- Takes the drive from a servo motor to the large gear that swings a robot's turret.
- Datum: the motor's flange face, on its shaft axis.
- Shaft: 22 mm, with a shoulder at 7 mm and its end at 58 mm; 6 mm key, its top 13.4 mm from the axis; M8 thread in the end.
- Mating gear: 78 teeth, module 2, 20°, hardened, 102 mm away. Its teeth lie 66 to 88 mm from the datum and are thinned by 0.1 mm.
- The pair needs 0.2 mm of backlash, as no flank is ground.
- Motor and pinion go in together through a 56 mm bore.
- Torque: 6.4 Nm rated, 14 Nm peak, reversing, at up to 3,900 rpm in grease.
- 400 robots a year, one each.

Centre distance and module leave 24 teeth: 2 × (24 + 78) / 2 = 102 mm. The tips are 52 mm across and pass the 56 mm bore. At 14 Nm the tooth force is 14 / 0.024 = 580 N, which is light, so wear and reversing decide the material: 16MnCr5, hobbed, then case-hardened. The teeth are thinned by 0.1 mm for the backlash.

The mesh lies beyond the end of the shaft. A 37 mm hub therefore grips the shaft from 7 mm to its end at 58 mm and carries the teeth on past it, from 65 to 89 mm. They overlap the mating gear by 1 mm at each side. The hub is thinner than the 43 mm root circle, so the hob runs out freely over it.

From the far end a 28 mm recess leads back to a face at 59 mm. It lets in a washer and an M8 screw. As the shaft ends 1 mm short of that face, the screw pulls the pinion onto the shaft's shoulder. The bore is ground after hardening, and 4.6 mm of hub remains at the corners of the broached keyway.

The part in build123d (millimetres):

```python
"""Swing pinion."""

import math
from dataclasses import dataclass
from build123d import *

X, Y, Z = Vector(1, 0, 0), Vector(0, 1, 0), Vector(0, 0, 1)
FLOOR = Pos(0, 0, 0)
LEAD = 0.5  # lead-in chamfer


def at(origin, way=Z, x=None):
    """A place whose z points along way."""
    return Plane(origin, x or (Y if abs(way.X) > 0.5 else X), way).location


def both(size, middle=0):
    return (middle - size, middle + size)


@dataclass(frozen=True)
class Motor:
    """AC servo with shaft seal, key, brake and encoder, IP67 with its plugs in; 5,000 rpm at most, 6,000 with a 60 flange.
    The flange face is z = 0, the shaft points to +z and the sockets to +y."""
    name: str
    side: float
    flange: float
    stator: float
    brake: float
    encoder: float
    spigot: float
    pilot: float
    pcd: float
    screw: int
    shaft: float
    reach: float
    key: float
    end_screw: int
    socket: float
    grams: float
    spigot_seal: bool = False  # the O-ring lies round the spigot where the flange has no room for it

    def o_ring(self):
        """Its inner diameter, and the height of its middle."""
        return (self.spigot - 2 * GROOVE_DEPTH, self.pilot / 2) if self.spigot_seal else (self.spigot + 2, -GROOVE_DEPTH / 2)

    def key_top(self):
        return self.shaft / 2 + 0.4 * self.key

    def sockets(self):
        """Middles of the power and the encoder socket."""
        return [Vector(0, (self.side + self.socket) / 2, -self.stator - z) for z in (self.brake / 2, self.brake + self.encoder / 2)]


def box(x0, x1, y0, y1, r=0):
    return [(x0, y0, r), (x1, y0, r), (x1, y1, r), (x0, y1, r)]


SWING_MOTOR = Motor("AC servo motor 2 kW 200 V, 6.4 N m, 130 flange, 24 V brake, 17 bit absolute encoder, PTC thermal protector, IP67", 130, 12, 128, 42, 32, 110, 6, 145, 8, 22, 58, 6, 8, 18, 9800)
GROOVE_DEPTH = 1.5
SWING_MODULE, SWING_TEETH = 2, (24, 78)
BACKLASH = 0.1  # off each gear of a pair, which leaves 0.27 of centre distance for quench growth, run-out and the bores; the flanks are finish-hobbed before hardening, not ground
HUB_OVERHANG = 1


def corners(points):
    """For each corner (x, y, radius) of an outline: its point, or the start, middle and end of its round."""
    spots, found = [Vector(p[0], p[1]) for p in points], []
    for k, p in enumerate(spots):
        r = points[k][2] if len(points[k]) > 2 else 0
        a, b = (spots[k - 1] - p).normalized(), (spots[(k + 1) % len(spots)] - p).normalized()
        half = math.radians(a.get_angle(b)) / 2
        found.append([p + a * (r / math.tan(half)), p + (a + b).normalized() * (r / math.sin(half) - r), p + b * (r / math.tan(half))] if r else [p])
    return found


def joined(arcs):
    edges = []
    for this, following in zip(arcs, arcs[1:] + arcs[:1]):
        if len(this) == 3:
            edges.append(Edge.make_three_point_arc(*this))
        if (following[0] - this[-1]).length > 1e-5:
            edges.append(Edge.make_line(this[-1], following[0]))
    face = Face(Wire(edges))
    return face if face.normal_at().Z > 0 else -face


def sketch(points):
    """A closed outline through corners (x, y) or (x, y, radius)."""
    return joined(corners(points))


def prism(face, low, high, place=FLOOR):
    return place * Solid.extrude(Pos(0, 0, low) * face, Z * (high - low))


def turned(section, place=FLOOR):
    """A solid of revolution about the z of place, from corners (radius, z)."""
    return place * Solid.revolve(Plane.XZ * sketch(section), 360, Axis.Z)


def bore(place, *steps):
    """A stepped bore (diameter, depth) into the face at place, with a lead-in at each mouth."""
    section, z = [(0, 0)], 0
    for d, depth in steps:
        section += [(d / 2 + LEAD, -z), (d / 2, -z - LEAD), (d / 2, -depth)]
        z = depth
    return turned([*section, (0, -z)], place)


def cut(*shapes):
    add(list(shapes), mode=Mode.SUBTRACT)


def machine(bores=(), holes=()):
    for place, *steps in bores:
        cut(bore(place, *steps))
    for flat in (True, False):
        tools = [at(p, h.way) * tool for h in holes if (h.kind == "flat") == flat for tool in [turned(h.section())] for p in h.mouths]
        if tools:
            cut(*tools)


def spur(module, teeth):
    """Involute teeth of 20 degrees, the first on +x."""
    pitch_r, angle = module * teeth / 2, math.radians(20)
    base_r, root_r, tip_r = pitch_r * math.cos(angle), pitch_r - 1.25 * module, pitch_r + module

    def flank(r, side, k):
        roll = math.acos(min(base_r / r, 1))
        half = (math.pi * module / 2 - BACKLASH) / (2 * pitch_r) + math.tan(angle) - angle - math.tan(roll) + roll
        return (X * r).rotate(Axis.Z, 360 * k / teeth + side * math.degrees(half))

    start, edges = max(base_r, root_r), []
    for k in range(teeth):
        for side in (-1, 1):
            edges.append(Edge.make_spline([flank(start + (tip_r - start) * f, side, k) for f in (0, 0.15, 0.4, 0.7, 1)]))
            if start > root_r:
                edges.append(Edge.make_line(flank(root_r, side, k), flank(start, side, k)))
        edges += [Edge.make_line(flank(tip_r, -1, k), flank(tip_r, 1, k)), Edge.make_line(flank(root_r, 1, k), flank(root_r, -1, k + 1))]
    return Face(Wire(edges))


def keyway(motor, low, high):
    return prism(sketch(box(0, motor.key_top() + 0.2, *both(motor.key / 2))), low, high)


def lead_in(d, z, way, inside=False):
    """The chamfered start of a diameter, from its end face at z, running the given way."""
    return [(d / 2 + (LEAD if inside else -LEAD), z), (d / 2, z + way * LEAD)]


def lead_out(d, z, way, inside=False):
    return lead_in(d, z, -way, inside)[::-1]


def tip_r(module, teeth):
    return module * (teeth + 2) / 2


def pinion_section(motor, tip, hub_r, teeth_z, recess_r=None):
    start, web = motor.pilot + 1, motor.reach + HUB_OVERHANG
    recess = [(recess_r, teeth_z[1]), (recess_r, web)] if recess_r else []
    return [*lead_out(motor.shaft, start, -1, True), (hub_r, start), (hub_r, teeth_z[0]), (tip, teeth_z[0]), (tip, teeth_z[1]), *recess, (motor.shaft / 2, web)]


SWING_PINION_TEETH_Z = (65, 89)
SWING_PINION = pinion_section(SWING_MOTOR, tip_r(SWING_MODULE, SWING_TEETH[0]), 18.5, SWING_PINION_TEETH_Z, 14)


def gear(section, module, teeth, low, high, motor=None, holes=()):
    with BuildPart() as wheel:
        revolve(Plane.XZ * sketch([(min(r, tip_r(module, teeth) - 2.5 * module), z) for r, z in section]), Axis.Z)
        if motor:
            cut(keyway(motor, 0, high))
        machine(holes=holes)
        extrude(spur(module, teeth).cut(Face(Wire.make_circle(tip_r(module, teeth) - 3 * module))).moved(Pos(0, 0, low)), high - low, Z)
    return wheel.part


result = gear(SWING_PINION, SWING_MODULE, SWING_TEETH[0], *SWING_PINION_TEETH_Z, SWING_MOTOR)
```
